This is the rear half of the cover round a shop robot's base. Measure from the floor and from the middle of the wheel axis. Above it lies a top plate, 580 wide and 600 long with R110 corners, underside at 260 mm. The front half of the cover ends 89 mm behind the axis. A recessed stop switch needs a mouth of 132 x 85 mm with R12 corners, centred 234 mm to the shelf side and 183 mm up, running out round the corner as far forward as 253 mm behind the axis. On the centreline, 105 mm up, a range sensor with a 14 mm window looks backward from 285 mm behind the axis. A charging dock up to 32 mm high slides in underneath. Trolleys bump the cover, mops wet it, and technicians pull it off backward to reach circuit boards. Volume: 150 a year.

At 150 a year a cover this large suits thermoforming. I use flame-retardant ABS, drawn into a hollow tool so that the good face is outside, then routed and painted. The wall is 3 mm after drawing. A bowl for the whole cover, 230 mm deep, has about 2.3 times the area of its mouth, so the sheet must start at about 7 mm. 3 mm is then the average, and the lower corners come out thinner.

The wall follows the top plate's outline and leans in 1.5° on its way down, so it leaves the tool. Below 80 mm it curls in on a 50 mm radius. That stiffens the free edge and takes it another 20 mm inward, away from feet and trolley wheels. The edge ends at 40 mm, clear of the dock.

The front edge is a plain cut 90 mm behind the axis, so nothing hooks and the piece slides straight back. It has no screw holes, because its brackets are bonded inside.

The switch's mouth is routed through rear wall and corner. It is cut from behind in the rear wall and from the side round the corner, and has R12 at both ends, each seen from the side it is cut from. Cut from behind alone, its forward end would be square: the roundings would lie 288 to 300 mm to the shelf side, and the cut leaves the wall at about 268 mm. A router can't cut square corners, and a bump could start a crack there. The sensor looks through a 26 mm hole; its window is 11 mm behind the outer face, which leaves about 29° of free view to each side.

The model, in FreeCAD:

```python
"""Rear skirt."""

import math
import FreeCAD as App
import Part
from FreeCAD import Vector

WALL = 3  # ABS covers, except the base top
BOND = 0.1  # glue line, and play at a trimmed rim
BASE_W, BASE_L, BASE_R = 580, 600, 110
SKIRT_LOW, SKIRT_TOP, SKIRT_DRAFT = 40, 260, 1.5
CURL_R, CURL_Z = 50, 80  # the skirt curls in below this height
WHEEL_COVER_W = 180
SKIRT_SPLIT = WHEEL_COVER_W / 2  # behind this seam the skirt slides off, and lays boards and fuses open
STOP_POCKET = (132, 85, 12)
STOP_POCKET_AT = (234, 183)
STOP_FLOOR = 253
CHASSIS_T = 4
FLOOR_Z = 34
TOF_SIZE = (44, 20, 34)
TOF_NOSE = (32, 26)
TOF_STANDOFF = 50
FLOOR_TOP = FLOOR_Z + CHASSIS_T
X, Y, Z = Vector(1, 0, 0), Vector(0, 1, 0), Vector(0, 0, 1)


def rounded_block(x, y, z, r, axis):
    """A box between two values on each axis, its edges along one axis rounded."""
    box = Part.makeBox(x[1] - x[0], y[1] - y[0], z[1] - z[0], Vector(x[0], y[0], z[0]))
    edges = [e for e in box.Edges if abs(e.tangentAt(e.FirstParameter).dot(axis)) > 0.99]
    return box.makeFillet(r, edges)


def skirt_side(r):
    """Points down one side of the wall's section, where its curl has radius r."""
    draft = math.radians(SKIRT_DRAFT)
    top = SKIRT_TOP - 2 * BOND
    center = BASE_W / 2 - (SKIRT_TOP - CURL_Z) * math.tan(draft) - CURL_R / math.cos(draft)
    end = math.asin((CURL_Z - SKIRT_LOW) / r)
    points = [Vector(center + r / math.cos(draft) + (top - CURL_Z) * math.tan(draft), SKIRT_SPLIT, top)]
    for a in (draft, (draft + end) / 2, end):
        points.append(Vector(center + r * math.cos(a), SKIRT_SPLIT, CURL_Z - r * math.sin(a)))
    return points


def skirt_wall():
    """The wall behind the seam: two sides, two corners and the rear."""
    outer, inner = skirt_side(CURL_R), skirt_side(CURL_R - WALL)
    section = Part.Face(Part.Wire([
        Part.LineSegment(outer[0], outer[1]).toShape(),
        Part.Arc(*outer[1:]).toShape(),
        Part.LineSegment(outer[3], inner[3]).toShape(),
        Part.Arc(inner[3], inner[2], inner[1]).toShape(),
        Part.LineSegment(inner[1], inner[0]).toShape(),
        Part.LineSegment(inner[0], outer[0]).toShape(),
    ]))
    pivot = Vector(BASE_W / 2 - BASE_R, BASE_L / 2 - BASE_R, 0)
    run = Vector(0, pivot.y - SKIRT_SPLIT, 0)
    side = section.extrude(run)
    section = section.translated(run)
    corner = section.revolve(pivot, Z, 90)
    rear = section.rotated(pivot, Z, 90).extrude(Vector(-2 * pivot.x, 0, 0))
    others = [s.mirror(Vector(0, 0, 0), X) for s in (side, corner)]
    return side.multiFuse([corner, rear] + others).removeSplitter()


skirt = skirt_wall()
(width, height, r), (x, z) = STOP_POCKET, STOP_POCKET_AT
pocket_z = (z - height / 2, z + height / 2)
mouth = rounded_block((x - width / 2, x + width / 2), (STOP_FLOOR + r + 5, BASE_L), pocket_z, r, Y)
skirt = skirt.cut(mouth)  # the mouth in the rear wall
mouth_side = rounded_block((x, BASE_W), (STOP_FLOOR, BASE_L), pocket_z, r, X)
skirt = skirt.cut(mouth_side)  # and on round the corner, to a rounded forward end
tof_z = FLOOR_TOP + TOF_STANDOFF + TOF_SIZE[2] / 2
skirt = skirt.cut(Part.makeCylinder((TOF_NOSE[0] - 6) / 2, 20, Vector(0, BASE_L / 2, tof_z), Vector(0, -1, 0)))

result = skirt.removeSplitter()
Part.show(result)
```
